The last joint of a robot arm turns on a crossed roller bearing, 40 × 65 × 10. This ring holds the bearing's outer race in its housing and carries the seal that keeps coolant out.

Take the bearing's outer face as zero, toward the tool. The housing is 86 mm outside, with a 65 mm bore whose rim is at 1.0. Six M4 screws pass through it on a 75 circle, first at 30°. A 4 mm dowel at 180° on that circle stands 4 mm out of the rim.

The turning tool flange is 50 mm in diameter and its face is at 14.5; the ring must stay behind that. The seal is 50 × 58 × 4. A zeroing gauge needs a 4 mm reamed hole at 0° on the 75 circle.

The load tilts the bearing by 25 N m and pulls with 200 N. We need 1,000 a year.

The ring must press on the race and not on the housing. Its spigot is 1.3 mm long but can enter only 1.0, so 0.3 mm stays open under the flange and the screws' force goes into the bearing. Coolant would pass the seal through that gap, so a bead of liquid gasket is laid on the housing's rim, inside the screw holes, before the ring goes on. The spigot touches the race between 58 and 65 mm, clear of the inner ring.

The busiest screw takes 2 × 25 / (6 × 0.0375) + 200/6 = 255 N, little for an M4. The heads are sunk 4.2 mm, with 3 mm of steel under them.

C45 bar suits that thin seat and a gauge hole that is used again and again. The ring is turned in two chuckings, drilled, tumbled and zinc-plated against coolant.

The seal sits in a 58 mm bore, against a 1.5 mm lip at the outer end. The lip's 52 mm opening clears the turning flange by 1 mm all round. The ring ends at 8.5, so the tool face stands 6 mm proud.

The model, in CadQuery:

```python
"""Twist clamp ring. z points toward the tool, and the bearing's outer face, the brief's zero, is at z = 90.5."""

import math
import cadquery as cq

CLEAR = {4: 4.5}
SINK = {4: 7.5}
PLAY = 0.01
NIP = 0.3  # stays open under a clamp ring, so that its screws bear on the bearing
SMALL_DOWEL = (4, 10)  # one clocks each joint that carries an axis; pressed into one piece, a push fit in the other
SMALL_ZERO_PIN = 4  # a gauge pin through two reamed holes finds the zero of each axis

WRIST_R = 43
TWIST_BEARING = (40, 65, 10)
TWIST_BEARING_X = 80.5
TWIST_PCD = 75

FLANGE_SEAL = (50, 58, 4)
TWIST_RACE_X = TWIST_BEARING_X + TWIST_BEARING[2]
TWIST_HOUSING_END = TWIST_RACE_X + 1
TWIST_RING_START = TWIST_HOUSING_END + NIP
TWIST_RING_END = 99
EDGE = 0.4  # chamfer on every outer corner


def reamed_hole(d, depth, point=140):
    """What one reamed hole takes away, about its own z."""
    core = (d - 0.2) / 2
    drill_depth = depth + 1
    tip = core * math.tan(math.radians(90 - point / 2))
    return (
        cq.Workplane("XZ")
        .polyline([
            (0, 0),
            (d / 2, 0),
            (d / 2, -depth),
            (core, -depth),
            (core, -drill_depth),
            (0, -drill_depth - tip),
        ])
        .close()
        .revolve(360, (0, 0), (0, 1))
    )


spigot_r = (TWIST_BEARING[1] - PLAY) / 2
seal_r = FLANGE_SEAL[1] / 2
lip_r, lip_z = 52 / 2, 97.5

# The corners (radius, z), up the outside and down the inside, with the chamfers
contour = [
    (spigot_r - EDGE, TWIST_RACE_X),
    (spigot_r, TWIST_RACE_X + EDGE),
    (spigot_r, TWIST_RING_START),
    (WRIST_R - EDGE, TWIST_RING_START),
    (WRIST_R, TWIST_RING_START + EDGE),
    (WRIST_R, TWIST_RING_END - EDGE),
    (WRIST_R - EDGE, TWIST_RING_END),
    (lip_r + EDGE, TWIST_RING_END),
    (lip_r, TWIST_RING_END - EDGE),
    (lip_r, lip_z + EDGE),
    (lip_r + EDGE, lip_z),
    (seal_r, lip_z),
    (seal_r, TWIST_RACE_X + EDGE),
    (seal_r + EDGE, TWIST_RACE_X),
]
ring = cq.Workplane("XZ").polyline(contour).close().revolve(360, (0, 0), (0, 1))

# screws
ring = (
    ring.faces(">Z")
    .workplane(origin=(0, 0, TWIST_RING_END))
    .polarArray(TWIST_PCD / 2, 30, 360, 6)
    .cboreHole(CLEAR[4], SINK[4], 4.2)
)

# dowel, from below
dowel = (
    reamed_hole(SMALL_DOWEL[0], SMALL_DOWEL[1] / 2 - 0.8)
    .rotate((0, 0, 0), (1, 0, 0), 180)
    .translate((-TWIST_PCD / 2, 0, TWIST_RING_START))
)

# zero pin; its gauge sits on the tool flange's spigot and dowel
zero_pin = reamed_hole(SMALL_ZERO_PIN, 4).translate((TWIST_PCD / 2, 0, TWIST_RING_END))

result = ring.cut(dowel).cut(zero_pin)
```
